Open terminals on top of a capacitor unit need a roof, so that nothing dropped from above lands on bare live metal.

Datum: centre of the unit, at the cover's lower edge.
- Two end panels carry this part. They are 128.6 mm wide and 114.8 mm high, with outer faces 266 mm apart. Their edges have laps that reach 16 mm inwards.
- Three sleeved busbars cross from side to side, 44 to 51.5 mm up. The outer ones reach 83.3 mm from centre along the unit.
- Bare joints reach 17 mm to each side of centre, and the stud tips are 69.3 mm up. Live metal needs 12 mm of air.
- The cover must lift off with the busbars in place, and fit either unit either way round.
- The next unit's space begins 85 mm from centre. The ceiling is 188 mm up.
- 600 a year, used indoors at 0 to 45 °C.

The busbars leave sideways and objects come from above, so the roof is closed and the sides are open. The part is a U of 1.21 mm DC01 steel, laser cut and folded twice. It is powder coated only once the end panels are spot-welded in, since the coat would block the welding current.

- It is 131 mm wide and 266 mm long. The roof overhangs the bare joints by 48 mm at each side.
- Its underside is 45 mm above the stud tips. A blow could dent it by 33 mm and still leave 12 mm of air.
- Each side has a window 232 mm long and 97 mm high, open at the bottom, so the cover lifts straight off over the busbars. They clear its ends by 33 mm and need no insulated openings. Both sides are alike, so one pattern fits everywhere.
- The four legs left are 17 mm wide and cover the end panels' 16 mm laps for spot welding.
- A 19 mm band along each side stiffens the roof's edge.

The part in OpenSCAD (millimetres):

```openscad
// Hood.

$fn = 96;

BEND_R = 2.5;  // all steel sheet
HOOD_W = 131;
HOOD_L = 266;
HOOD_H = 116;
HOOD_T = 1.21;
WINDOW_L = 232;  // alike in both sides
WINDOW_H = 97;
SPOT_D = 5;  // dents of the spot welds
SPOT_DEPTH = 0.2;
SPOT_PITCH = 48;
SPOT_Y = 124;
SPOT_Z = 13;
eps = 0.01;

// Upright outline with rounded top corners, from y = bottom to y = top.
module arch(w, bottom, top, r) {
    hull() {
        for (s = [-1, 1])
            translate([s * (w / 2 - r), top - r]) circle(r);
        translate([-w / 2, bottom]) square([w, top - r - bottom]);
    }
}

// Section of the bent sheet, with inner radius BEND_R.
module section() {
    difference() {
        arch(HOOD_W, 0, HOOD_H, BEND_R + HOOD_T);
        arch(HOOD_W - 2 * HOOD_T, -eps, HOOD_H - HOOD_T, BEND_R);
    }
}

// Cutter centred on the face that it dents.
module spot() {
    cylinder(d = SPOT_D, h = 2 * SPOT_DEPTH, center = true);
}

module hood() {
    difference() {
        rotate([90, 0, 0])
            linear_extrude(HOOD_L, center = true) section();

        // windows
        translate([-HOOD_W / 2 - eps, -WINDOW_L / 2, -eps])
            cube([HOOD_W + 2 * eps, WINDOW_L, WINDOW_H + eps]);

        for (y = [-SPOT_Y, SPOT_Y]) {
            // spot welds in the top
            for (i = [-1, 0, 1])
                translate([i * SPOT_PITCH, y, HOOD_H]) spot();

            // spot welds in the sides
            for (s = [-1, 1])
                translate([s * HOOD_W / 2, y, SPOT_Z])
                    rotate([0, 90, 0]) spot();
        }
    }
}

hood();
```
